Each tail boom of a drone is a round tube bonded into the end of a square one. The round tube measures 19.05 mm outside; the square tube's bore is 19.2 mm. They overlap by 82 mm, and the four corners between them are empty. A filler piece is needed for each corner so that the bond has some area.

- Datum: the common axis of both tubes, with the length measured from the inner end of the overlap.
- M4 screws cross both tubes on the upright centre plane, 13 and 67 mm along. The fillers must leave them free.
- The tail's 33 N acts 0.55 m behind the joint and bends it with 18 N m, in either direction.
- Leave about 0.1 mm for adhesive on each face.
- The joint sees engine vibration and temperatures from -10 to 40 °C.
- Two booms with four corners each, on 120 aircraft: 960 a year.

Without a filler, the round tube meets the square one only along four narrow lines. The wedge has two flat faces for the square corner and one hollow face for the tube, so adhesive can grip over the full 82 mm.

Its legs are 5 mm long. There the edge is still about 1 mm thick; longer legs would run out to a feather edge that breaks in handling. They also end 4.5 mm from the centre plane, well clear of the M4 screws.

I print it in PA12 powder. The section is too small and odd to cut from stock, and 960 short pieces pack densely into a build, so no die or mould is needed. The slightly rough surface helps the epoxy. All four corners take the same piece, whichever end goes in first.

CAD program (CadQuery, mm):

```python
"""Tube wedge."""

import cadquery as cq

JOINER = (22.225, 1.5)
BOOM_SPAR_END = 492
TAIL_TUBE = (19.05, 1.5)
TAIL_TUBE_FROM = 410
WEDGE_LEG = 5

corner = JOINER[0] / 2 - JOINER[1] - 0.1
length = BOOM_SPAR_END - TAIL_TUBE_FROM

tube = cq.Workplane("XY").circle(TAIL_TUBE[0] / 2 + 0.1).extrude(length)
wedge = (
    cq.Workplane("XY")
    .moveTo(corner - WEDGE_LEG / 2, corner - WEDGE_LEG / 2)
    .rect(WEDGE_LEG, WEDGE_LEG)
    .extrude(length)
    .cut(tube)
)

result = wedge
```
